Users in gloves start and steer a laboratory instrument from its sloping front. This part is the printed face that they touch, over a bought switch layer.

- The seat is convex, radius 280 about a level axis. Datum: a point near the middle of the seat, x right, y up the tangent plane there.
- The face shares the switch layer's outline: (−76, 101), (66, 101), (88, −31), then an arc through (47, −49) to (28, −95), and (−65, −95). The arc goes round a sunk field that holds other keys.
- Snap domes of 3 N rise 0.7 above the layer: three at (56, −17), (30, −32) and (11, −54); one at (−26, −20) to confirm; four for directions, 16 mm from that one.
- A display is seen through an area of 74 x 55, centred at (0, 41.4). The switch layer is clear there and seals it.
- Each key must be found by touch and must not hold its dome down.
- Wiped daily with ethanol. 400 a year.

The face must flex under a fingertip, follow a curve and survive ethanol. Polyester film 0.3 mm thick does all three. It is printed while flat, on its back, where wiping can't wear the ink; then it is formed warm over a tool and cut to outline.

Each key is embossed 0.7 mm, the height of the dome beneath, so the film rests on the dome without pressing it. The flanks slope at 45°, which lets the film draw over the tool without sharp folds. The flanks bend at every press, so they need all the thickness that 0.3 mm film keeps when drawn to this slope, 0.21 mm. The hollow behind each key is therefore 0.3 mm smaller than the key's face on every side; if it were only 0.12 mm smaller, the flanks would be 0.085 mm thick. Shape tells the keys apart: round for the three functions, a rectangle to confirm, and triangles that point in the four directions. The round keys have flat tops 12 mm across, enough for a gloved finger.

The display area is cut out as a 74 x 55 window with 1.5 mm corners. The switch layer runs on beneath it, so the opening lets no liquid in. The film's outer corners are rounded to 2 mm.

CAD program (build123d, mm):

```python
"""Keypad."""

from math import asin, cos, degrees, radians, sin
from build123d import *

FRONT_R = 280
DISPLAY_TILT = 31.5
WINDOW = (74, 55)
KEYPAD_TILT = 23
KEY_D = 14
KEY_H = 0.7
FILM = 0.3
KEYPAD = [(-76, 101), (66, 101), (88, -31), (47, -49), (28, -95), (-65, -95)]
OK_KEY, ARROW_STEP, ROUND_KEYS = (-26, -20), 16, [(56, -17), (30, -32), (11, -54)]


def polar(r, angle):
    return r * cos(radians(angle)), r * sin(radians(angle))


def key(shape, inset):
    """An embossed key: a disc, a rectangle ("square") or a triangle ("arrow")."""
    with BuildPart() as p:
        with BuildSketch(Plane.XY.offset(-1)):
            if shape == "round":
                Circle(KEY_D / 2 + 1 - inset)  # every shape is drawn in by the whole inset per side, so the flanks keep 0.21
            elif shape == "square":
                Rectangle(KEY_D + 3 - 2 * inset, KEY_D - 2 * inset)
            else:
                RegularPolygon(KEY_D * 0.75 - 2 * inset, 3)
        extrude(amount=1 + FILM + KEY_H - inset, taper=45)
    return p.part


def keypad_body(inset):
    """All that lies behind the keypad's face, or with an inset behind its back."""
    seat = lambda x, y, turn=0: Pos(x, 0, -FRONT_R) * Rot(-degrees(asin(y / FRONT_R)), 0, 0) * Pos(0, 0, FRONT_R) * Rot(0, 0, turn)
    with BuildPart() as p:
        with Locations((0, 0, -FRONT_R)):
            Cylinder(FRONT_R + FILM - inset, 220, rotation=(0, 90, 0))
        add([seat(x, y) * key("round", inset) for x, y in ROUND_KEYS])
        add(seat(*OK_KEY) * key("square", inset))
        add([seat(OK_KEY[0] + polar(ARROW_STEP, a)[0], OK_KEY[1] + polar(ARROW_STEP, a)[1], a) * key("arrow", inset) for a in (0, 90, 180, 270)])
    return p.part


def keypad_outline(window=True):
    """The film has a window; the switch layer under it runs on across the display as a clear, sealed pane."""
    with BuildSketch() as s:
        with BuildLine():
            Polyline(*KEYPAD[4:], *KEYPAD[:3])
            ThreePointArc(*KEYPAD[2:5])
        make_face()
        fillet(s.vertices(), 2)
        if window:
            with Locations((0, FRONT_R * sin(radians(DISPLAY_TILT - KEYPAD_TILT)))):
                RectangleRounded(*WINDOW, 1.5, mode=Mode.SUBTRACT)
    return s.sketch


with BuildPart() as p:
    extrude(keypad_outline(), 30, both=True)
    add(keypad_body(0), mode=Mode.INTERSECT)
    add(keypad_body(FILM), mode=Mode.SUBTRACT)

result = p.part
```
